Last gear of a cleaning pad's drive. It turns slowly, about 21 rpm both ways, in grease.
- Meshes with a hardened steel pinion: 12 teeth, module 0.6, 20° pressure angle, profile shift +0.3, centre distance 24 mm.
- Ratio 68:12.
- Sits on a 7.96 mm shaft with a 6 mm square, 7.4 mm long, between a shoulder and a washer; the square's corners are cut by the shaft's round.
- Along the axis, from the shoulder, the pinion spans −1 to +10 mm; a worm wheel starts at +6 mm and reaches over the gear to 7.4 mm from its axis.
- Carries 2.87 N m when the pad jams.
- Needed: 100,000 a year.

A jam puts 2.87 / 0.0204 = 141 N on the teeth. Over a 5 mm face that is more than 100 MPa at the root, too much for plastic. Cutting 100,000 steel gears would be slow, so the gear is pressed from powder, sintered, hardened and oiled.

It has 68 teeth with a shift of −0.3, which balances the pinion's +0.3 and keeps the centre distance at 24 mm. The roots are rounded by 0.18 mm. The 5 mm wide rim stays 1 mm below the worm wheel that overlaps it.

The hub, 12.4 mm across, rises past the wheel to 7.3 mm and nearly fills the shaft's square. With half of each flat bearing, that keeps the average pressure near 30 MPa. The square bore has 0.08 mm of play.

Between hub and rim a 2 mm web with eight 6.6 mm holes saves powder and weight. One side is flat, and each level on the other stands on a punch of its own.

The part in CadQuery (millimetres):

```python
"""Output gear. The shoulder it sits on is at z = 26; Z_SHOULDER is the washer's seat, at the square's other end."""

import math
import cadquery as cq

SPUR_M = 0.6
GEAR_TEETH = 68
SHIFT = 0.3
SPUR_BACKLASH = 0.06
SHAFT_D = 7.96
SHAFT_SQUARE = 6
SQUARE_PLAY = 0.08
Z_GEAR_HUB = 26
Z_SHOULDER = 33.4
GEAR_W = 5
GEAR_HUB_R = 6.2
GEAR_RIM_R = 17.3
GEAR_WEB = 2
GEAR_HOLE_D = 6.6
Z_GEAR_TOP = Z_SHOULDER - 0.1


def at(z):
    return cq.Workplane("XY", origin=(0, 0, z))


def polar(r, angle):
    return r * math.cos(math.radians(angle)), r * math.sin(math.radians(angle))


def squared(d, across, z0, z1):
    """A square whose corners are cut by a round."""
    return at(z0).rect(across, across).extrude(z1 - z0).intersect(at(z0).circle(d / 2).extrude(z1 - z0))


def teeth(module, count, shift, backlash, root_r):
    """The section of an involute gear of 20 degrees, with a tooth on +x."""
    pressure = math.radians(20)
    pitch = module * count / 2
    base, tip, root = pitch * math.cos(pressure), pitch + module * (1 + shift), pitch - module * (1.25 - shift)
    middle, step = (root + tip) / 2, 360 / count

    def involute(angle):
        return math.tan(angle) - angle

    def half(r):
        return math.degrees(
            (math.pi / 2 + 2 * shift * math.tan(pressure) - backlash / module) / count
            + involute(pressure)
            - involute(math.acos(min(1, base / r)))
        )

    outline = cq.Workplane("XY").moveTo(*polar(root, -half(root)))
    for k in range(count):
        if k:
            outline = outline.lineTo(*polar(root, k * step - half(root)))
        outline = (
            outline.threePointArc(polar(middle, k * step - half(middle)), polar(tip, k * step - half(tip)))
            .lineTo(*polar(tip, k * step + half(tip)))
            .threePointArc(polar(middle, k * step + half(middle)), polar(root, k * step + half(root)))
        )
    face = cq.Face.makeFromWires(outline.close().val())
    return face.fillet2D(root_r, [v for v in face.Vertices() if math.hypot(v.X, v.Y) < root + 0.01])


def make_output_gear():
    section = teeth(SPUR_M, GEAR_TEETH, -SHIFT, SPUR_BACKLASH, root_r=0.3 * SPUR_M)
    gear = cq.Workplane(obj=cq.Solid.extrudeLinear(section, cq.Vector(0, 0, GEAR_W))).translate((0, 0, Z_GEAR_HUB))
    recess = at(Z_GEAR_HUB + GEAR_WEB).circle(GEAR_RIM_R).extrude(GEAR_W - GEAR_WEB)
    hub = at(Z_GEAR_HUB).circle(GEAR_HUB_R).extrude(Z_GEAR_TOP - Z_GEAR_HUB)
    holes = (
        at(Z_GEAR_HUB)
        .polarArray((GEAR_HUB_R + GEAR_RIM_R) / 2, 0, 360, 8)
        .circle(GEAR_HOLE_D / 2)
        .extrude(Z_SHOULDER - Z_GEAR_HUB)
    )
    square_bore = squared(SHAFT_D + 0.15, SHAFT_SQUARE + SQUARE_PLAY, Z_GEAR_HUB, Z_SHOULDER)
    return gear.cut(recess).union(hub).cut(holes).cut(square_bore)


result = make_output_gear()
```
